The left forearm of a toy robot must also pass for half the hull of a small spaceship, so its outer side carries the styling. It plugs by hand into an elbow and comes off again for other models.

The datum lies in the plane of its open rim, midway across and 30 mm from the shell's lower end, with x along the arm toward its upper end, y across and z outward. The elbow is a strut 2.9 mm thick with a slot for a blade of 9 × 2.4 mm. Three crush ribs on each long side of the slot leave 2.3 mm between them and grip the blade. The slot's middle is at (−10.6, −2.5, −8.8) mm, its axis is parallel to z and its long side to x, while the strut's faces lie 16° off square to z. Nothing may stand more than 20 mm outside the rim. When the toy falls on its side, its 1.2 N may rest on the arm's upper end. Production is 100,000 a year.

Because the elbow's slot runs parallel to z, the blade can be moulded in one piece with the shell and drawn the same way. The forearm is an arched ABS shell with a 1.5 mm wall, thick enough to take recesses and lines, and about 72 mm long.

The blade passes 2.2 mm beyond the middle of the slot. Two stays beside it end on the strut's slanting face and set the depth. With 1.2 N on the upper end, 46 mm away, the blade sees 1.2 × 46/32 = 1.7 MPa across its 9 mm side.

For the spaceship look there are a raised cockpit with panes, a small fin on each side, a groove along the spine and a rectangular socket that stands 15.2 mm above the rim. The lower end has a 2.6 mm bar on two stays as a hand. The mould parts through that bar, so it can be fully round. Ribs stiffen the shell inside.

The cockpit and the fins are hollow. Solid, they would be up to 3.9 mm and 3.6 mm thick with the wall behind them, against the shell's 1.5 mm, so they would cool slowly and sink on the very side that carries the styling. The mould's core therefore reaches into both from the open side and leaves about 1.5 mm of wall. This leaves the fins open underneath, where the styling doesn't show.

The model, in CadQuery:

```python
"""Forearm left."""

import cadquery as cq
from math import atan2, cos, radians, tan


def box(u0, u1, v0, v1, r=0):
    return [(u0, v0, r), (u1, v0, r), (u1, v1, r), (u0, v1, r)]


def around(at, width, height, r=0):
    return box(at[0] - width / 2, at[0] + width / 2, at[1] - height / 2, at[1] + height / 2, r)


def flipped(corners):
    return [(-u, *rest) for u, *rest in corners]


def other_side(corners):
    return [(u, -v, *r) for u, v, *r in corners]


WALL = 1.2
RECESS = 0.35  # depth of window seats
LINE, LINE_DEPTH = 0.4, 0.25  # panel lines
DRAFT, RIB_DRAFT, CROWN_DRAFT = 1, 0.6, 2
GRIP = 2.9
PLAY = 0.2
LEAD = 0.3  # lead-in chamfer
SINK = 0.5  # how far a feature starts inside the wall that carries it
FAR = 40  # beyond the piece
CENTRE = (0, 0)
SIDES = (1, -1)
ARCH = [(1, 0), (0.97, 0.88), (0.72, 1.16)]  # control points of a hull's flank, as parts of its half width and height
STRUT_T = GRIP
STRUT_EYE_AT = (0.2, 21.8)
ELBOW_AT, ELBOW_TURN = (45.2, 3.3, 80.8), -8
FOREARM_AT, FOREARM_SLOPE, FOREARM_ROLL, FOREARM_TOE = (53.4, 4, 69.9), 46.5, 16, 2.5
FOREARM = ((-34, 8.8, 5), (-27, 9.8, 7.5), (-20, 10.4, 9.8), (-10, 10.6, 11.9), (0, 10.6, 12.5),
           (10, 10.2, 11.7), (20, 9.2, 9.3), (30, 7.3, 4.8), (38, 4.6, 1.2))  # x, half width, height
FOREARM_PLAN, FOREARM_TOP, FOREARM_WALL = box(-30, 35.8, -14, 14), 16, 1.5
SPINE_GROOVE, SPINE_DEPTH = [(-16, -2.2), (7, -2.2), (13, -0.7), (13, 0.7), (7, 2.2), (-16, 2.2)], 1.8
TAIL_NOTCH = [(-33, -2.8), (-28.4, -2.8), (-26.4, -4.6, 1), (-22.4, -4.6, 1.5), (-22.4, 4.6, 1.5), (-26.4, 4.6, 1), (-28.4, 2.8), (-33, 2.8)]
TAIL_NOTCH_FLOOR, CROWN_Z, COCKPIT_SILL = 2.2, 14, 7
WING_SOCKET, WING_SOCKET_ROOT, WING_SOCKET_FLOOR, WING_SOCKET_TOP = around((-18.3, 0), 6, 5.4, 0.7), 6, 10.5, 15.2
COCKPIT, COCKPIT_KEEL = ((12.5, 3, 10.2), (16, 4.2, 12.4), (20, 4.4, 11.7), (24, 4, 9.3), (28, 2.8, 5.3)), 4.2
COCKPIT_CORE = ((12.5, 1.8, 8.7), (16, 3, 10.8), (20, 3.2, 10.1), (24, 2.8, 7.4), (28, 1.6, 3.3))  # leaves about 1.5 of wall
COCKPIT_PANES = [box(x, x + 2, y, y + 1.1, 0.3) for x in (15.6, 18.5, 21.4) for y in (0.4, 2.2)]
FOREARM_SEATS = [[(-25.4, 5.9, 0.4), (-16, 4.9, 0.4), (-16, 7.9, 0.4), (-25.4, 8.4, 0.4)],
                 [(12.5, 5.7, 0.4), (22, 5.4, 0.4), (22, 7.1, 0.4), (13.5, 7.8, 0.4)]]
FOREARM_SEAM, NOSE_SEAM = box(-2.9, -2.1, 1.2, 9.4), box(28.6, 29.1, -6.4, 6.4)
FOREARM_LINES = [box(-13.2, -12.8, 4.4, 12), *(box(x, x + LINE, 8.9, 12) for x in (-16.4, -20, -23.4))]
TAIL_RIB = box(-31, -15.5, 5.1, 6.5)
CANARD = [(-1.6, -8.5, 4.5, 9.5, 12.1), (0, -11.8, 7.4, 9.3, 12.5),
          (4.2, -8.8, 3.2, 9.1, 12.2), (5.6, -8, 2.4, 8.7, 10)]  # z, x from and to, y from and to
CANARD_CORE = [(-2, -10, 5.3, 7.5, 11.1), (0, -9.9, 5.2, 7.5, 11),
               (3.3, -7.5, 1.9, 7.5, 10.7), (5, -6.8, 1, 7.5, 8.1)]  # likewise; open below and toward the shell's room
HAND_X, HAND_HALF, HAND_D = -34.6, 6.4, 2.6
HAND_STAY = box(HAND_X, -29.4, 3.6, 5.8)
BULKHEAD, BULKHEAD_FOOT = around((-15.5, 0), FOREARM_WALL, 30), 0.5
BLADE = around(CENTRE, 9, 2.4)
BLADE_END = -2.2
BLADE_STAYS, BLADE_ROOT = [around((x, 0), WALL, 5.6) for x in (-1.6, 2.8)], 20


def outline(corners, z, inset=0):
    """An outline as a wire, level at z and moved inward by inset."""
    spots = [complex(*c[:2]) for c in corners]
    sense = 1 if sum((a.conjugate() * b).imag for a, b in zip(spots, spots[1:] + spots[:1])) > 0 else -1
    stops = []
    for k, corner in enumerate(corners):
        before, after = (step / abs(step) for step in (spots[k] - spots[k - 1], spots[(k + 1) % len(spots)] - spots[k]))
        bend = atan2((after / before).imag, (after / before).real)
        inward = 1j * sense * (before + after) / abs(before + after)
        tip = spots[k] + inward * inset / cos(bend / 2)
        convex = 1 if bend * sense > 0 else -1
        r = max(corner[2] - convex * inset, 0.1) if len(corner) > 2 and corner[2] else 0
        run = r * tan(abs(bend) / 2)
        stops.append([cq.Vector(p.real, p.imag, z) for p in (tip - before * run, tip + convex * inward * r * (1 / cos(bend / 2) - 1), tip + after * run)])
    edges = []
    for (a, b, c), following in zip(stops, stops[1:] + stops[:1]):
        if (a - c).Length > 1e-6:
            edges.append(cq.Edge.makeThreePointArc(a, b, c))
        if (c - following[0]).Length > 1e-6:
            edges.append(cq.Edge.makeLine(c, following[0]))
    return cq.Wire.assembleEdges(edges)


def lofted(*wires):
    return cq.Workplane(obj=cq.Solid.makeLoft(list(wires), True))


def drafted(corners, start, end, draft=DRAFT, inset=0):
    """A prism that narrows by its draft from start to end."""
    return lofted(outline(corners, start, inset), outline(corners, end, inset + abs(end - start) * tan(radians(draft))))


def peg(corners, start, end):
    """A plug without draft, with a lead-in at its end."""
    lead = LEAD if end > start else -LEAD
    return lofted(*(outline(corners, z, inset) for z, inset in ((start, 0), (end - lead, 0), (end, LEAD / 2))))


def engrave(body, outlines, start, end, floor):
    """Recesses in a curved face, down to the smaller body floor; each outline is true halfway between start and end."""
    flare = abs(end - start) / 2 * tan(radians(RIB_DRAFT))
    tools = cq.Compound.makeCompound([drafted(corners, start, end, RIB_DRAFT, inset=-flare).val() for corners in outlines])
    return body.cut(cq.Workplane(obj=tools).cut(floor))


def hull(rows, inset=0, keel=-1):
    """A smooth arch along x through rows of (x, half width, height). It stands on z = keel, to be trimmed."""
    sections = []
    for x, half, height in rows:
        flank = [((half - inset) * across, keel + (height - inset - keel) * up) for across, up in ARCH]
        arch = cq.Edge.makeBezier([cq.Vector(x, y, z) for y, z in flank + flipped(flank[::-1])])
        sections.append(cq.Wire.assembleEdges([arch, cq.Edge.makeLine(arch.endPoint(), arch.startPoint())]))
    return cq.Workplane(obj=cq.Solid.makeLoft(sections))


def turn(axis, angle):
    return cq.Location((0, 0, 0), axis, angle)


def elbow_place():
    """Where the elbow lies in the left forearm."""
    elbow = cq.Location(ELBOW_AT) * turn((1, 0, 0), ELBOW_TURN) * turn((0, 1, 0), 180)
    hanging = cq.Location(cq.Plane((0, 0, 0), (0, 0, 1), (1, 0, 0)))
    forearm = (cq.Location(FOREARM_AT) * turn((1, 0, 0), FOREARM_SLOPE - 90) * turn((0, 1, 0), FOREARM_TOE)
               * turn((0, 0, 1), -FOREARM_ROLL) * hanging)
    return forearm.inverse * elbow


def blade_place():
    """Where the middle of the elbow's eye lies in the left forearm."""
    return (elbow_place() * cq.Location((0, *STRUT_EYE_AT))).toTuple()[0]


def make_blade():
    """The blade in the elbow's eye, with stays that end at the strut's face."""
    strut_side = cq.Workplane("YZ", origin=(-STRUT_T / 2, 0, 0)).rect(4 * FAR, 4 * FAR).extrude(FAR)
    strut_side = cq.Workplane(obj=strut_side.val().moved(elbow_place()))
    blade = drafted(BLADE, -BLADE_END, BLADE_ROOT, -RIB_DRAFT).union(peg(BLADE, -BLADE_END, BLADE_END))
    blade = blade.translate(blade_place())
    for stay in BLADE_STAYS:
        blade = blade.union(drafted(stay, BLADE_END, BLADE_ROOT, -RIB_DRAFT).translate(blade_place()).cut(strut_side))
    return blade


def make_forearm_left():
    socket = drafted(WING_SOCKET, WING_SOCKET_ROOT, WING_SOCKET_TOP)
    core = hull(FOREARM, FOREARM_WALL).union(hull(COCKPIT_CORE, 0, COCKPIT_KEEL - FOREARM_WALL))
    room = core.intersect(drafted(FOREARM_PLAN, -SINK, FOREARM_TOP, CROWN_DRAFT, inset=FOREARM_WALL))
    keel = drafted(SPINE_GROOVE, FOREARM_TOP, 0, inset=-FOREARM_WALL).cut(hull(FOREARM, FOREARM_WALL + SPINE_DEPTH))

    arm = hull(FOREARM).intersect(drafted(FOREARM_PLAN, 0, FOREARM_TOP, CROWN_DRAFT))
    arm = arm.union(hull(COCKPIT, 0, COCKPIT_KEEL))
    for side in SIDES:
        canard, canard_core = (
            lofted(*(outline(box(x0, x1, side * y0, side * y1), z) for z, x0, x1, y0, y1 in rows))
            for rows in (CANARD, CANARD_CORE)
        )
        arm = arm.union(canard).cut(canard_core)
    arm = arm.union(socket)

    room = room.cut(keel)
    for corners in (BULKHEAD, TAIL_RIB, other_side(TAIL_RIB)):
        room = room.cut(drafted(corners, CROWN_Z, BULKHEAD_FOOT, RIB_DRAFT))
    arm = arm.cut(room)

    blade_room = hull(FOREARM, FOREARM_WALL / 2).union(drafted(FOREARM_PLAN, -FAR, 0, 0))
    arm = arm.union(make_blade().intersect(blade_room))

    arm = arm.cut(drafted(SPINE_GROOVE, FOREARM_TOP, 0).cut(hull(FOREARM, SPINE_DEPTH)).cut(socket))
    arm = arm.cut(drafted(WING_SOCKET, WING_SOCKET_TOP, WING_SOCKET_FLOOR, inset=WALL))
    arm = arm.cut(drafted(TAIL_NOTCH, FOREARM_TOP, TAIL_NOTCH_FLOOR))
    arm = engrave(arm, [*FOREARM_SEATS, *map(other_side, FOREARM_SEATS)], CROWN_Z, 0, hull(FOREARM, RECESS))
    arm = engrave(arm, [FOREARM_SEAM, other_side(FOREARM_SEAM), NOSE_SEAM], CROWN_Z, 0, hull(FOREARM, RECESS))
    arm = engrave(arm, [*FOREARM_LINES, *map(other_side, FOREARM_LINES)], CROWN_Z, -SINK, hull(FOREARM, LINE_DEPTH))
    arm = engrave(arm, [*COCKPIT_PANES, *map(other_side, COCKPIT_PANES)], CROWN_Z, COCKPIT_SILL, hull(COCKPIT, LINE_DEPTH, COCKPIT_KEEL))

    # the hand: a bar on two stays
    arm = arm.union(cq.Workplane("XZ").center(HAND_X, HAND_D / 2).circle(HAND_D / 2).extrude(HAND_HALF, both=True))
    for corners in (HAND_STAY, other_side(HAND_STAY)):
        arm = arm.union(drafted(corners, PLAY, HAND_D - PLAY, 0))
    return arm


result = make_forearm_left()
```
